A gripper has to be fixed to the servo that rolls it, and nothing else supports it. From the roll axis and the horn's face: the horn is 20 mm across with four M3 holes on a 14 mm circle, and its centre screw's head, 5.6 mm wide, stands 1.7 mm proud; the gripper's base plate is 2 mm thick, lies with its mid-plane on the axis, starts 3.5 mm ahead of the horn and takes two M3 screws 8.5 mm ahead, 5 mm to either side. In use it carries about 0.15 N m, but pupils may knock the fingertips, 113 mm ahead, with 20 N. Output is 1,500 a year.

A folded angle looks natural, but its bend radius would run under the head of the horn screw beside the lug. I therefore mill it from 6061-T6, with a sharp inner corner: a 20 mm disc, 3 mm thick, with an upright lug.

The lug is 18 mm wide and 2.5 mm thick, and its face lies 1 mm off the axis, so the plate's mid-plane falls on the axis. It is weakest across its two screw holes, where the knock gives 20 × 104.5 = 2,090 N mm over 12.1 mm³, or 173 MPa, below the alloy's yield of about 275 MPa.

Only two of the horn's four screws are used, because the lug and the base plate cover the other two. A pocket 7 mm wide and 2 mm deep clears the centre screw's head. The lug's two holes are drilled in a jig.

The part in build123d (millimetres):

```python
"""Claw flange. The face that lies on the horn is z = 0; the claw plate is screwed under the lug, at -y."""

import math
from build123d import *

SHEET = 2
M3_HOLE = 3.2
HORN_PCD = 14
HORN_D = 20
FOOT_T, LUG_L, LUG_W, LUG_T, LUG_CORNER, LUG_SCREW = 3, 12.5, 18, 2.5, 3, (5, 8.5)
UP = (Align.CENTER, Align.CENTER, Align.MIN)


def polar(r, angle):
    return r * math.cos(math.radians(angle)), r * math.sin(math.radians(angle))


def circle_of(r, count, start=0):
    return [polar(r, start + k * 360 / count) for k in range(count)]


HORN_SCREWS = circle_of(HORN_PCD / 2, 4)


def holes(points, d):
    """A sketch of like holes."""
    with BuildSketch(mode=Mode.PRIVATE) as sketch:
        with Locations(*points):
            Circle(d / 2)
    return sketch.sketch


LUG_SCREWS = [(s * LUG_SCREW[0], LUG_SCREW[1]) for s in (-1, 1)]
SCREW_POCKET_D, SCREW_POCKET = 7, 2  # room for the horn's centre screw

with BuildPart() as flange:
    Cylinder(HORN_D / 2, FOOT_T, align=UP)
    with BuildSketch(Plane.XY.offset(FOOT_T)):
        with Locations((0, (SHEET + LUG_T) / 2)):
            Rectangle(LUG_W, LUG_T)
    extrude(amount=LUG_L - FOOT_T)
    fillet(flange.edges().filter_by(Axis.Y).group_by(Axis.Z)[-1], LUG_CORNER)
    extrude(holes(HORN_SCREWS[1::2], M3_HOLE), amount=FOOT_T, mode=Mode.SUBTRACT)
    Cylinder(SCREW_POCKET_D / 2, SCREW_POCKET, align=UP, mode=Mode.SUBTRACT)
    with BuildSketch(Plane.XZ):
        add(holes(LUG_SCREWS, M3_HOLE))
    extrude(amount=-HORN_D, mode=Mode.SUBTRACT)

result = flange.part
```
